The last shaft of a servo gives 117.7 N·m at peak to a horn with a 25-tooth, 16 mm spline and an M6 centre screw, and the horn may pull sideways with 2.35 kN. Heights start at the underside of the lower bearings: two ball bearings of 15 mm bore, 7 wide with a 0.2 shim between them. A needle bearing for a 20 mm journal spans 46 to 56, and its needles run straight on the shaft. An O-ring, 17 × 1.5, seals at 57.6, and the horn's splined bore covers 60 to 73, under a web that the centre screw pulls onto the shaft's end. The shaft is driven by a 13-tooth pinion of module 1.25, 25° pressure angle and +0.6 profile shift, 28.75 mm away, with teeth from 26.7 to 45.4. The room round the gear is 43 mm across and ends at 45.9, with a 0.5 mm thrust washer between gear and ceiling. Below the gear the pinion's own wheel, 38.25 mm across, turns between 14.7 and 26.7. Above the needle bearing the case's bore is 17.4 mm. A magnet holder is bonded into the lower end by a 7.45 mm spigot, 6 long. Yearly need: 400.

Gear and shaft are one piece, because no joint then has to carry 117.7 N·m. It is turned from 16MnCr5, splined and hobbed, then case-hardened for the teeth and the needles' track. The thread is kept soft.

The centre distance asks for 33 teeth, with −0.6 shift to match the pinion. They are 42.25 mm over the tips and 18 mm wide. At peak their flanks take 2,350 MPa of the 2,400 allowed, which leaves no width to spare: of the whole part, they are nearest their limit.

Above the gear the shaft steps down only as the parts that pass over it require: 20 mm in the needles, 17 under the O-ring, 16 at the spline. The spline's 13.6 mm root round the M6 hole is the weakest section of the shaft itself, with 250 MPa of shear. Slender 20° cones lead the shaft into needles and O-ring.

Below the gear little torque flows, and inside it there is metal to spare, so a 7.5 mm bore runs 42 mm up from the lower end. It saves weight and takes the magnet holder in its mouth.

The model, in build123d:

```python
"""Output shaft. Output wheel, both journals and the spline in one piece.

The shaft stands on z = 0, the underside of the lower bearings. Heights named _Z count from the servo's base, 75.2 mm lower.
"""

import math
from typing import NamedTuple
from build123d import *

TOP_Z = 131.1
BOSS_Z = TOP_Z + 3.5
PRESSURE_ANGLE, LEAD_ANGLE = 25, 20  # of all teeth, and of the cones that enter seals and needles


class Gear(NamedTuple):
    module: float
    teeth: int
    shift: float
    tip_d: float  # leaves a land of 0.35 module or more
    backlash: float = 0.03  # this gear's half of its mesh's; the teeth stay as hardened, and run free in a cold case

    @property
    def pitch_d(self):
        return self.module * self.teeth

    @property
    def base_d(self):
        return self.pitch_d * math.cos(math.radians(PRESSURE_ANGLE))

    @property
    def root_d(self):
        return self.module * (self.teeth - 2.5 + 2 * self.shift)

    def half_tooth(self, r):
        """Half the angle that a tooth spans at radius r, in degrees."""
        a = math.radians(PRESSURE_ANGLE)
        b = math.acos(min(1, self.base_d / 2 / r))
        thick = self.module * (math.pi / 2 + 2 * self.shift * math.tan(a)) - self.backlash
        return math.degrees(thick / self.pitch_d + math.tan(a) - a - math.tan(b) + b)


class Bearing(NamedTuple):
    bore: float
    outside: float
    wide: float
    land: float  # outside of the inner ring
    shoulder: float  # inside of the seat's floor, which bears on the outer ring only
    press: float

    @property
    def seat(self):
        return round(self.outside - self.press, 3)

    @property
    def ball_d(self):
        return 0.3 * (self.outside - self.bore)


class Cup(NamedTuple):
    """A drawn-cup needle bearing, which runs on the hardened shaft."""
    bore: float
    outside: float
    wide: float
    end: float  # thickness of a closed end
    press: float

    @property
    def seat(self):
        return round(self.outside - self.press, 3)


OUTPUT_WHEEL = Gear(1.25, 33, -0.6, 42.25)
OUTPUT_WHEEL_Z, OUTPUT_WHEEL_W = 102.4, 18
OUTPUT_Z = 75.2
HK2010 = Cup(20, 26, 10, 0, 0.03)
B6902 = Bearing(15, 28, 7, 19.2, 24, 0.02)
SLIDE = 0.01
SHIM = (20, 27.85, 0.2)
OUTPUT_BEARING_ZS = (OUTPUT_Z, OUTPUT_Z + B6902.wide + SHIM[2])
SPLINE_TEETH, SPLINE_D, SPLINE_ROOT_D, SPLINE_V, SPLINE_FLAT = 25, 16, 13.6, 60, 0.2  # servo horn spline 25T, 16 mm, with straight V flanks
SHAFT_TOP_Z, SPLINE_Z, SPLINE_CHAMFER = TOP_Z + 17.4, BOSS_Z + 0.5, 0.9
HORN_THREAD, HORN_TAP_DEEP, HORN_CHAMFER = 6, 10, 0.4  # M6 for the horn screw
SHANK_D, OUTPUT_SHOULDER_Z = 17, 130.9  # the shank is ground under the O-ring
OUTPUT_BORE_DEEP = 42  # the shaft is hollow up to where the torque leaves its wheel
EDGE, ROOT_R, RELIEF_WS, RELIEF_DEEP = 0.3, 0.6, (0.6, 1), 0.2  # chamfers, shoulder radii and grinding reliefs of the shafts
HOLDER_SPIGOT = (7.5, 6)
THREADS = {2.5: (0.45, 2.7, 4.5, 2), 3: (0.5, 3.4, 5.5, 2.5), 4: (0.7, 4.3, 7, 3), 6: (1, 6.6, 10, 5)}
DRILL_POINT = 140
DOWN = (Align.CENTER, Align.CENTER, Align.MAX)


def polar(r, degrees):
    return r * math.cos(math.radians(degrees)), r * math.sin(math.radians(degrees))


HORN_TAP = (HORN_THREAD, HORN_TAP_DEEP)


def tap_sizes(thread, engaged):
    """Drill diameter, depth of the thread and depth of the drilled hole."""
    pitch = THREADS[thread][0]
    return round(thread - pitch, 2), round(engaged + 1.7 * pitch, 1), round(engaged + 3.5 * pitch, 1)


def teeth(gear):
    """An involute gear's outline, with a tooth on +x."""
    root, base, tip, step = gear.root_d / 2, gear.base_d / 2, gear.tip_d / 2, 360 / gear.teeth
    first, last = (math.sqrt(max(0, r ** 2 - base ** 2)) for r in (root, tip))
    arcs = 2 if gear.teeth < 50 else 1
    radii = [math.hypot(base, first + (last - first) * (k / arcs / 2) ** 0.8) for k in range(2 * arcs + 1)]
    with BuildSketch() as sketch:
        with BuildLine():
            for k in range(gear.teeth):
                for way in (-1, 1):
                    flank = [polar(r, k * step + way * gear.half_tooth(r)) for r in radii]
                    for n in range(arcs):
                        ThreePointArc(*flank[2 * n:2 * n + 3])
                    if base > root:
                        Line(polar(root, k * step + way * gear.half_tooth(root)), flank[0])
                ThreePointArc(*[polar(tip, k * step + way * gear.half_tooth(tip)) for way in (-1, 0, 1)])
                ThreePointArc(*[polar(root, (k + 0.5) * step + way * (step / 2 - gear.half_tooth(root))) for way in (-1, 0, 1)])
        make_face()
    return sketch.sketch


class Step(NamedTuple):
    """One diameter of a shaft, up to the height `to`."""
    d: float
    to: float
    ground: bool = False
    edge: float = EDGE
    seat: bool = False
    cone: int = 0  # the end, -1 or 1, whose edge is a slender cone

    @property
    def relief_w(self):
        return RELIEF_WS[self.d > 10]


def shaft_outline(steps, stock=0):
    """(r, z) up the outside from z = 0: free edges are chamfered, and a ground seat has a relief at its shoulder."""
    points, z = [], 0
    for k, step in enumerate(steps):
        r = step.d / 2 + stock * step.ground
        ends = []
        for other, at, way in ((k - 1, z, 1), (k + 1, step.to, -1)):
            inner, cone = 0 <= other < len(steps), step.cone == -way
            rise = ((steps[other].d if inner else 0) - step.d) / 2
            cut = min(step.edge, -rise, EDGE if inner and not cone else step.edge)
            if rise > 0.5 and step.ground:
                floor = step.d / 2 - RELIEF_DEEP
                ends.append([(floor, at), (floor, at + way * step.relief_w), (r, at + way * step.relief_w)])
            elif cut > 0.15:
                foot = max(step.d / 2 - cut, step.d / 2 + rise + stock * (inner and steps[other].ground))
                ends.append([(foot, at), (r, at + way * (r - foot) / math.tan(math.radians(LEAD_ANGLE if cone else 45)))])
            elif 0 < -rise < 0.15:
                ends.append([(step.d / 2 + rise, at), (r, at + way * 2 * EDGE)])
            else:
                ends.append([(r, at)])
        points += [p for p in ends[0] + ends[1][::-1] if not points or math.dist(p, points[-1]) > 1e-6]
        z = step.to
    return points


def root_corners(steps):
    """(r, z) of the shoulders that are rounded: those that no part is seated against."""
    low = [(min(a, b), a.to) for a, b in zip(steps, steps[1:]) if abs(a.d - b.d) > 2]
    return [(step.d / 2, z) for step, z in low if not step.ground and not step.seat]


def bore_outline(steps, stock=0):
    """(r, z) up a wheel's bore from z = 0, chamfered at both mouths; a ground seat has a relief at its floor."""
    points, z = [], 0
    for step in steps:
        r, relief = step.d / 2 - stock * step.ground, step.d / 2 + RELIEF_DEEP
        points += [(relief, z), (relief, z + step.relief_w), (r, z + step.relief_w)] if step.ground else [(r, z)]
        points.append((r, step.to))
        z = step.to
    low, high = steps[0].d / 2 + steps[0].edge, steps[-1].d / 2 + steps[-1].edge
    return [(low, 0), (points[0][0], low - points[0][0]), *points[1:-1], (points[-1][0], z - high + points[-1][0]), (high, z)]


def turned(outside, bore=None):
    """The section to revolve about z."""
    inside = bore_outline(bore) if bore else [(0, 0), (0, outside[-1].to)]
    with BuildSketch(Plane.XZ) as sketch:
        Polygon(*shaft_outline(outside), *inside[::-1], align=None)
        if rounded := [v for v in sketch.vertices() if any(math.dist((v.X, v.Y), p) < 0.001 for p in root_corners(outside))]:
            fillet(rounded, ROOT_R)
    return sketch.sketch


def from_base(base, *steps):
    return [step._replace(d=round(step.d, 3), to=round(step.to - base, 3)) for step in steps]


OUTPUT_WHEEL_TOP_Z = OUTPUT_WHEEL_Z + OUTPUT_WHEEL_W
OUTPUT_STEPS = from_base(
    OUTPUT_Z, Step(B6902.bore - SLIDE, OUTPUT_BEARING_ZS[1] + B6902.wide, True), Step(SHANK_D, OUTPUT_WHEEL_Z, edge=0),
    Step(OUTPUT_WHEEL.tip_d, OUTPUT_WHEEL_TOP_Z), Step(HK2010.bore, OUTPUT_SHOULDER_Z, True, cone=1),
    Step(SHANK_D, BOSS_Z, True, (SHANK_D - SPLINE_D) / 2, cone=1), Step(SPLINE_D, SHAFT_TOP_Z, edge=SPLINE_CHAMFER))


def toothed(gear, steps):
    """A gear, and the heights between which a piece carries its teeth."""
    k = [step.d for step in steps].index(gear.tip_d)
    return gear, steps[k - 1].to if k else 0, steps[k].to


def tooth_gaps(gear, z0, z1):
    """What the hob takes away between two heights, and of the fillets beside them."""
    outline = teeth(gear)
    with BuildPart() as gaps:
        with BuildSketch(Plane.XY.offset(z0 - ROOT_R)):
            Circle(gear.tip_d / 2 + 1)
            add(outline, mode=Mode.SUBTRACT)
        extrude(amount=z1 - z0 + 2 * ROOT_R)
    return gaps.part


def flute():
    """One V groove of the spline, on +x; it ends in the cutter's cone."""
    long = SHAFT_TOP_Z + 1 - SPLINE_Z
    with BuildPart() as groove:
        with BuildSketch(Plane.YZ.offset(SPLINE_ROOT_D / 2)):
            with Locations((0, SPLINE_Z - OUTPUT_Z + long / 2)):
                SlotOverall(long, SPLINE_FLAT, rotation=90)
        extrude(amount=(SHANK_D - SPLINE_ROOT_D) / 2, taper=-SPLINE_V / 2)
    return groove.part


def hole(d, deep, lead_in=0):
    """A hole down from z = 0, with its chamfer."""
    with BuildPart() as tool:
        Cylinder(d / 2, deep, align=DOWN)
        if lead_in:
            Cone(d / 2, d / 2 + lead_in, lead_in, align=DOWN)
    return tool.part


def drilled(d, deep):
    """A blind hole down from z = 0 that ends in the drill's point."""
    with BuildPart() as tool:
        Cylinder(d / 2, deep, align=DOWN)
        with Locations((0, 0, -deep)):
            Cone(0, d / 2, d / 2 / math.tan(math.radians(DRILL_POINT / 2)), align=DOWN)
    return tool.part


def tapped(thread, engaged):
    """A blind thread down from z = 0, with the drilled hole under it."""
    drill_d, thread_deep, drill_deep = tap_sizes(thread, engaged)
    with BuildPart() as tool:
        Cylinder(thread / 2, thread_deep, align=DOWN)
        add(drilled(drill_d, drill_deep))
    return tool.part


def sink(tool, places, z, below=False):
    """Copies of a hole at each place, entering at height z from above or from below."""
    return [Location((x, y, z), (180 * below, 0, 0)) * tool for x, y in places]


with BuildPart() as shaft:
    revolve(turned(OUTPUT_STEPS))
    add(tooth_gaps(*toothed(OUTPUT_WHEEL, OUTPUT_STEPS)), mode=Mode.SUBTRACT)
    groove = flute()
    with PolarLocations(0, SPLINE_TEETH):
        add(groove, mode=Mode.SUBTRACT)
    for tool in (tapped(*HORN_TAP), hole(HORN_THREAD, 1, HORN_CHAMFER)):
        add(sink(tool, [(0, 0)], OUTPUT_STEPS[-1].to), mode=Mode.SUBTRACT)
    # The bore, in whose mouth the magnet holder sits
    for tool in (drilled(HOLDER_SPIGOT[0], OUTPUT_BORE_DEEP), hole(HOLDER_SPIGOT[0], 1, EDGE)):
        add(sink(tool, [(0, 0)], 0, True), mode=Mode.SUBTRACT)

result = shaft.part
```
